This plate joins a grinder's motor, its gear head and the two lugs by which the 330 kg assembly hangs in the frame, 1.6 kN on each. Measured from its centre and down from its top face, it mates above with a motor adapter (249.85 mm spigot, 5 mm long, four M16 screws on a 300 mm circle that reach 17 mm in) and with lug feet (M10 at ±42, ±258), and below with a post (188 mm flange at 20 mm depth, 99.94 mm spigot, 8 mm long, eight M10 threads on a 156 mm circle), while a 2 mm shroud with a 572 mm opening lies 12 mm down on twelve M8 screws on a 606 mm circle. Counted from the x axis, the M16 screws start at 45°, the post's threads at 0° and the shroud's screws at 15°. It also holds four M12 stop screws at (±105, ±250) and a G1/4 water nozzle at (-190, -150), in dust and slurry; the yearly need is 120.

Everything bolts to one flat disc, so it is laser cut from S235 and then milled. The 20 mm thickness gives the M16 screws their 17 mm of thread and needs no nuts underneath.

Strength doesn't decide it. One lug's 1.6 kN acts 164 mm outside the post's flange, and 266 N m across the plate there gives about 9 MPa.

The 250.05 mm recess for the adapter's spigot is 6 mm deep, so the 5 mm spigot never bottoms. It and the 100 mm bore for the post are milled in one set-up, which keeps motor and gear head in line. The post's screws are countersunk in the recess floor, clear of the adapter.

Outside 570 mm the plate steps down to an 8 mm ledge, 640 mm across. The shroud lies on it, and the step centres the shroud's opening with 1 mm of play all round.

CAD program (build123d, mm):

```python
"""Top plate. z counts up from the floor under the grinder: the underside is at 275, and the top face, from which the brief measures down, at 295."""

import math
from functools import cache
from build123d import *

LEFT, RIGHT = SIDES = (-1, 1)
CLEAR = {3: 3.4, 4: 4.5, 5: 5.5, 6: 6.6, 8: 9, 10: 11, 12: 13.5, 16: 18.5}
G14 = 13.16  # pipe thread G1/4


def polar(r, angle):
    return r * math.cos(math.radians(angle)), r * math.sin(math.radians(angle))


def circle_of(r, count, start=0):
    return [polar(r, start + 360 * k / count) for k in range(count)]


def grid(xs, ys):
    return [(x, y) for x in xs for y in ys]


def step(point, length, angle):
    return point[0] + polar(length, angle)[0], point[1] + polar(length, angle)[1]


def bearing_to(a, b):
    return math.degrees(math.atan2(b[1] - a[1], b[0] - a[0]))


POST_SPIGOT = 100
POST_SCREWS = circle_of(78, 8)
PLATE_Z, PLATE_LEDGE, PLATE_TOP, PLATE_R, PLATE_STEP_R = 275, 283, 295, 320, 285
MOTOR_BOLTS = circle_of(150, 4, 45)
MOTOR_SPIGOT = 250
MOTOR_RECESS = 6
SHROUD_SCREWS = circle_of(303, 12, 15)
NOZZLE = (-190, -150)
RAIL_Y = 258
FOOT_SCREWS = [(-42, 0), (42, 0)]
HEAD_STOP_X, HEAD_STOP_Y = 105, 250
ORIGIN = [(0, 0)]
TOP = (Align.CENTER, Align.CENTER, Align.MAX)
CUT = Mode.SUBTRACT


def up(z):
    return Pos(0, 0, z)


def around(centres, spots):
    return [(a + x, b + y) for a, b in centres for x, y in spots]


def on(place, spots=ORIGIN):
    return [place * Pos(x, y) for x, y in spots]


def outline(corners, radius=0, plane=Plane.XY):
    """A face through corners (x, y) or (x, y, radius)."""
    corners = [(Vector(c[0], c[1]), c[2] if len(c) > 2 else radius) for c in corners]
    if sum(a.cross(b).Z for (a, _), (b, _) in zip(corners, corners[1:] + corners[:1])) < 0:
        corners.reverse()
    ends, edges = [], []
    for k, (p, r) in enumerate(corners):
        a, b = (corners[k - 1][0] - p).normalized(), (corners[(k + 1) % len(corners)][0] - p).normalized()
        half = math.acos(max(-1, min(1, a.dot(b)))) / 2
        ends.append((p + a * (r / math.tan(half)), p + b * (r / math.tan(half))))
        if r:
            edges.append(Edge.make_three_point_arc(ends[-1][0], p + (a + b).normalized() * (r / math.sin(half) - r), ends[-1][1]))
    edges += [Edge.make_line(ends[k - 1][1], ends[k][0]) for k in range(len(ends)) if (ends[k - 1][1] - ends[k][0]).length > 1e-6]
    face = Face(Wire(edges))
    return plane * (face if face.normal_at().Z > 0 else -face)


def half_section(outer, inner=(), start=0, edge=0.5):
    """Half of a turned piece, from start upward. outer and inner are steps (diameter, up to z); outside corners are chamfered."""
    corners = []
    for steps in (outer, inner or [(0, outer[-1][1])]):
        levels = [start, *(z for _, z in steps)]
        corners.append([(d / 2, z) for (d, _), a, b in zip(steps, levels, levels[1:]) for z in (a, b)])
    corners, broken = corners[0] + corners[1][::-1], []
    for k, p in enumerate(corners):
        a, b = corners[k - 1], corners[(k + 1) % len(corners)]
        outside = (p[0] - a[0]) * (b[1] - p[1]) - (p[1] - a[1]) * (b[0] - p[0]) > 0
        if edge and outside and p[0] > 0 and min(math.dist(p, a), math.dist(p, b)) >= 2.2 * edge:
            broken += [step(p, edge, bearing_to(p, a)), step(p, edge, bearing_to(p, b))]
        else:
            broken.append(p)
    return outline(broken, plane=Plane.XZ)


def holes(place, spots, d, depth):
    with Locations(*on(place, spots)):
        Cylinder(d / 2, depth, align=TOP, mode=CUT)


def sunk_holes(place, spots, size, depth):
    """Clearance holes for countersunk screws, ISO 10642."""
    holes(place, spots, CLEAR[size], depth)
    with Locations(*on(place, spots)):
        Cone(CLEAR[size] / 2, 1.12 * size, 1.12 * size - CLEAR[size] / 2, align=TOP, mode=CUT)


HEAD_STOPS = grid((-HEAD_STOP_X, HEAD_STOP_X), (-HEAD_STOP_Y, HEAD_STOP_Y))
LUG_SPOTS = [(0, s * RAIL_Y) for s in SIDES]


@cache
def make_top_plate():
    with BuildPart() as part:
        revolve(half_section([(2 * PLATE_R, PLATE_LEDGE), (2 * PLATE_STEP_R, PLATE_TOP)], [(POST_SPIGOT, PLATE_TOP - MOTOR_RECESS), (MOTOR_SPIGOT + 0.05, PLATE_TOP)], start=PLATE_Z, edge=0), Axis.Z)
        sunk_holes(up(PLATE_TOP - MOTOR_RECESS), POST_SCREWS, 10, 20)
        for spots, d in ((MOTOR_BOLTS, 16), (around(LUG_SPOTS, FOOT_SCREWS), 10), (HEAD_STOPS, 12), (SHROUD_SCREWS, 8), ([NOZZLE], G14)):
            holes(up(PLATE_TOP), spots, d, PLATE_TOP - PLATE_Z)
    return part.part


result = make_top_plate()
```
